The insulating wall of a 3.3 kV power module holds liquid gel until it cures. Datum: middle of the cooler face, z up, mm.

- Baseplate: 100 x 140, top z = 4; pin holes 3 wide, 2.5 deep at (0, ±63); ST2.9 screws from below at (±22.5, ±62), up to z = 13.3.
- M6 bolts with 12 mm washers at (±43, ±63.5), heads to z = 11.6; 22 creepage from there to z = 24.
- Eight M3 posts, 5 across, knurled above a groove, z = 19.5 to 35: x = 40, y = -14.5, 10.5, 29.5, 39; x = -40, y = -14.5, -5, 8, 39. Driver screws: 0.5 N m.
- Leads 4 wide run from the posts towards the middle, welded from above round |x| = 34.
- Covers: skirts from z = 24; 4 mm pegs at (±22.5, ±62), down to 18.5; cups 11.5 across at y = ±62, down to 22.5; a collar round the DC- terminal, 70.5 x 27 about (0, -34.2), down to 19.5.
- Lid on z = 27.5, M3 screws at (40, -1.5), (-40, 21); a moat round each post but those at (40, -14.5) and (-40, 39), its floor 15 square, down to 26.5.
- Gel to z = 23.5.
- 20,000 yearly.

Glass-filled PPS insulates, stays stiff when hot and can be moulded round the posts in one shot. Walls are about 2.5 mm.

Three ribs below the skirts make grooves 2.5 mm deep. From a bolt head up to z = 24 the surface measures about 26 mm, where the straight height is 12. Side slides form the ribs; the corners are notched for the washers.

Shelves inside, at z = 25 to 27.5, carry posts and lid and leave a 65 mm opening. A round notch beside each post lets the welding horn reach the lead. Bosses rise round the posts, and sleeves run down to z = 18.5, 5 mm into the gel, so no post is bare in the air inside. A slot in each sleeve's end keeps the lead from turning.

Pillars 7.4 mm square take the screws from below and the pegs from above, with 3.5 mm of solid plastic between the two holes. Two 2.8 mm dowels locate the case, and a groove in the foot holds the sealing bead.

The part in CadQuery (millimetres):

```python
"""Case."""

import math
import cadquery as cq

BASE_W = 100
BASE_L = 140
BASE_T = 4
DOWEL_D = 2.8
DOWEL_L = 2.2
DOWEL_PITCH = 126
DRAFT, WALL, GAP, EDGE_R = 1, 2.5, 0.3, 1
CASE_W, CASE_FRONT, CASE_BACK, NOTCH_R = 97, -56.7, 54.5, 5.5
RIB_T, RIB_OUT, RIB_PITCH, RIB_Z, RIBS = 1.5, 2.5, 4, 12, 3
DECK_Z = 30
SKIRT_Z = RIB_Z + RIBS * RIB_PITCH
SILL_Z = SKIRT_Z + RIB_T
RIM_Z = DECK_Z - WALL
SHELF_Z = DECK_Z - 2 * WALL
OPENING_W = 65  # between the shelves that carry the posts
DIP_Z = 19.5  # the collar round DC- ends here, 4 under the gel's surface, and the posts' sleeves 1 lower
COLLAR = (70.5, 27)
COLLAR_Y = -34.2
SEAL_INSET, SEAL_W, SEAL_DEEP = 1.7, 1.6, 2  # groove for the bead of silicone adhesive
BLOCK_W = 72
BLOCK_END = 72
BLOCK_R = 0.5
LID_FRONT = -20
LID_BACK = 50
LID_SCREW_D = 3
LID_BOSS_D, LID_BOSS_H = 7, 8
POST_X = 40
POST_Z = 35
POST_D = 5
TAIL_D, TAIL_L = 2, 2
POST_GROOVE_D, POST_GROOVE = 4.2, (1, 3)  # keys the post in its sleeve
BOSS_D = 8.5
BOSS_Z = 33
NECK_D = 7
NECK_Z = 34
FLOOR_W, FLOOR_T = 15, 1  # closes each moat and ties the lid's skirt to its top
RIGHT_POSTS = {"M1": -14.5, "D1": 10.5, "G1": 29.5, "S1": 39}
LEFT_POSTS = {"S2": -14.5, "G2": -5, "T": 8, "M2": 39}
MOUNTS = ("M1", "M2")  # these only carry the driver board
POSTS = {n: (POST_X, y) for n, y in RIGHT_POSTS.items()} | {n: (-POST_X, y) for n, y in LEFT_POSTS.items()}
POST_SEATS = list(POSTS.values())
MOATS = [at for name, at in POSTS.items() if name not in MOUNTS]
LID_SCREWS = [(POST_X, -1.5), (-POST_X, 21)]
TAB_PITCH = 22.5
OUTER_ROW = 62
CUP_Z = 22.5
CUP_D = 11.5
NEST_D = CUP_D + 2 * GAP  # room for the cups in the case's ends
NESTS = [(x, y) for x in (-TAB_PITCH, 0, TAB_PITCH) for y in (-OUTER_ROW, OUTER_ROW)]
SCREW_PILOT = 2.6
SCREWS = [(x, y) for x in (-TAB_PITCH, TAB_PITCH) for y in (-OUTER_ROW, OUTER_ROW)]
PILLAR_W, PILOT_DEEP = 7.4, 10.5
WELL_D, WELL_DEEP = 4.5, 0.8  # holds adhesive round the screw, which lies inside the bead
SOCKET_D = 4.4
SOCKET_DEEP = 4.5
LEAD_W = 4
LEAD_NOSE = 2.3
KEY_W, KEY_DEEP = LEAD_W + 0.2, 1  # slot in the sleeve's end, which keeps the lead from turning
REACH_D = 5  # notch in the shelf over each foot, for the welding horn
UP = (True, True, False)


def outline(inset=0):
    """Plan of the housing. The notches for the fixing bolts have draft toward the sides."""
    x, front, back = CASE_W / 2 - inset, CASE_FRONT + inset, CASE_BACK - inset
    block, end = BLOCK_W / 2 - inset, BASE_L / 2 - inset
    lean = (x - block) * math.tan(math.radians(DRAFT))
    points = [
        (x, front), (x, back), (block, back + lean), (block, end),
        (-block, end), (-block, back + lean), (-x, back), (-x, front),
        (-block, front - lean), (-block, -end), (block, -end), (block, front - lean),
    ]

    def corners(face):
        return sorted(face.Vertices(), key=lambda v: v.Center().Length)

    plan = cq.Face.makeFromWires(cq.Wire.makePolygon([cq.Vector(*p) for p in points], close=True))
    plan = plan.fillet2D(EDGE_R, corners(plan)[4:])
    return plan.fillet2D(NOTCH_R + inset, corners(plan)[:4])


def slab(inset, z, height, taper=0):
    """The housing's plan, extruded upward from z."""
    solid = cq.Solid.extrudeLinear(outline(inset), cq.Vector(0, 0, height), taper)
    return cq.Workplane(obj=solid.moved(cq.Location((0, 0, z))))


def rib(*sections):
    """Ruled loft through (z, wire) sections."""
    wires = [wire.moved(cq.Location((0, 0, z))) for z, wire in sections]
    return cq.Workplane(obj=cq.Solid.makeLoft(wires, True))


def place(shape, z, points):
    """Copies of a shape at the points, raised to z."""
    return cq.Workplane("XY").newObject([shape.moved(cq.Location((x, y, z))) for x, y in points])


def inboard(distance):
    """Points beside the posts, away from the wall."""
    return [(x - math.copysign(distance, x), y) for x, y in POST_SEATS]


def stud(d, height, way=1):
    """Drafted round that widens upward from d (way -1: narrows)."""
    return cq.Solid.makeCone(d / 2, d / 2 + way * height * math.tan(math.radians(DRAFT)), height)


def pillar(w, length):
    """Rounded pillar that widens upward."""
    plan = cq.Sketch().rect(w, length).vertices().fillet(BLOCK_R)
    return cq.Workplane("XY").placeSketch(plan).extrude(CUP_Z - BASE_T, taper=-DRAFT).val()


def post_blank():
    low, high = POST_GROOVE
    top = POST_Z - DIP_Z
    return (
        cq.Workplane("XZ")
        .polyline([
            (0, -TAIL_L), (TAIL_D / 2, -TAIL_L), (TAIL_D / 2, 0), (POST_D / 2, 0),
            (POST_D / 2, low), (POST_GROOVE_D / 2, low), (POST_GROOVE_D / 2, high), (POST_D / 2, high),
            (POST_D / 2, top), (0, top),
        ])
        .close()
        .revolve(360, (0, 0, 0), (0, 1, 0))
        .val()
    )


case = slab(RIB_OUT, BASE_T, RIM_Z - BASE_T)
flank, foot = RIB_OUT * math.tan(math.radians(2 * DRAFT)), RIB_Z - RIB_PITCH + RIB_T
root, crest = outline(RIB_OUT).outerWire(), outline().outerWire()
case = case.union(rib((BASE_T, crest), (foot, crest), (foot + flank, root)))
for z in range(RIB_Z, SKIRT_Z, RIB_PITCH):  # creepage ribs
    case = case.union(rib((z - flank, root), (z, crest), (z + RIB_T, crest), (z + RIB_T + flank, root)))

groove = slab(SEAL_INSET, BASE_T, SEAL_DEEP).cut(slab(SEAL_INSET + SEAL_W, BASE_T, SEAL_DEEP))
case = case.cut(groove)

# the ends stand lower, under the nut cups
end_cut = cq.Workplane("XY").box(BASE_W, BASE_L + 2 * CASE_FRONT, WALL, centered=UP).val()
case = case.cut(place(end_cut, SILL_Z, [(0, -BASE_L / 2), (0, BASE_L / 2)]))

# sills close the overhanging blocks from below
case = case.union(
    cq.Workplane("XY", origin=(0, 0, SKIRT_Z))
    .box(BLOCK_W - 2 * WALL, 2 * (BLOCK_END - WALL), RIB_T, centered=UP)
    .edges("|Z")
    .fillet(EDGE_R)
)
# the wall bulges round the cups
case = case.union(place(cq.Solid.makeCylinder((NEST_D + WALL) / 2, RIB_PITCH), SILL_Z - RIB_PITCH, NESTS))

# holds the gel
room = slab(RIB_OUT + WALL, BASE_T, RIM_Z - BASE_T, DRAFT)
case = case.cut(room)

# shelves under the lid and its seams
collar = (
    cq.Workplane("XY", origin=(0, COLLAR_Y, SHELF_Z))
    .box(*[size + 3 * GAP for size in COLLAR], WALL, centered=UP)
    .edges("|Z")
    .fillet(WALL)
)
shelves = (
    cq.Workplane("XY", origin=(0, LID_FRONT - 2 * WALL, SHELF_Z))
    .box(
        CASE_W - 2 * RIB_OUT - WALL,
        LID_BACK - LID_FRONT + 2 * WALL + RIB_T,
        WALL,
        centered=(True, False, False),
    )
    .cut(cq.Workplane("XY", origin=(0, 0, SHELF_Z)).box(OPENING_W, BASE_L, WALL, centered=UP))
    .cut(collar)
)
case = case.union(shelves)
case = case.cut(place(cq.Solid.makeCylinder(REACH_D / 2, WALL), SHELF_Z, inboard(POST_X - OPENING_W / 2)))

for x, y in MOATS:  # room for the floors of the lid's moats
    front, back = max(y - FLOOR_W / 2 - GAP, LID_FRONT), y + FLOOR_W / 2 + GAP
    case = case.cut(
        cq.Workplane("XY", origin=(x, front, RIM_Z - FLOOR_T))
        .box(FLOOR_W + 2 * GAP, back - front, FLOOR_T, centered=(True, False, False))
    )

# pillars for the case screws
case = case.union(place(pillar(PILLAR_W, PILLAR_W), BASE_T, SCREWS))
# ribs that carry the dowels
dowel_rib_y = (DOWEL_PITCH + EDGE_R) / 2
case = case.union(
    place(pillar(DOWEL_D + GAP, DOWEL_D + 2 * EDGE_R), BASE_T, [(0, -dowel_rib_y), (0, dowel_rib_y)])
)
dowel = cq.Workplane(obj=stud(DOWEL_D, DOWEL_L)).faces("<Z").edges().chamfer(GAP).val()
case = case.union(place(dowel, BASE_T - DOWEL_L, [(0, -DOWEL_PITCH / 2), (0, DOWEL_PITCH / 2)]))

case = case.cut(place(stud(NEST_D, SILL_Z - CUP_Z), CUP_Z, NESTS))
case = case.cut(place(stud(SCREW_PILOT, PILOT_DEEP, -1), BASE_T, SCREWS))
case = case.cut(place(cq.Solid.makeCylinder(WELL_D / 2, WELL_DEEP), BASE_T, SCREWS))
case = case.cut(place(stud(SOCKET_D, SOCKET_DEEP), CUP_Z - SOCKET_DEEP, SCREWS))

boss = cq.Workplane(obj=stud(BOSS_D, BOSS_Z - RIM_Z + FLOOR_T, -1)).faces(">Z").edges().fillet(BLOCK_R).val()
case = case.union(place(boss, RIM_Z - FLOOR_T, POST_SEATS))
case = case.union(place(stud(NECK_D, NECK_Z - BOSS_Z, -1), BOSS_Z, POST_SEATS))

# sleeves: no post is bare above the gel
case = case.union(place(stud(BOSS_D - GAP, SHELF_Z - DIP_Z + KEY_DEEP), DIP_Z - KEY_DEEP, POST_SEATS))
key = cq.Workplane("XY").box(BOSS_D, KEY_W, KEY_DEEP, centered=UP).val()
case = case.cut(place(key, DIP_Z - KEY_DEEP, inboard(BOSS_D / 2 - LEAD_NOSE - GAP)))
case = case.cut(place(post_blank(), DIP_Z, POST_SEATS))

# tapped bosses
case = case.union(place(stud(LID_BOSS_D, LID_BOSS_H), RIM_Z - LID_BOSS_H, LID_SCREWS))
case = case.cut(place(cq.Solid.makeCylinder(LID_SCREW_D / 2, LID_BOSS_H), RIM_Z - LID_BOSS_H, LID_SCREWS))

result = case
```
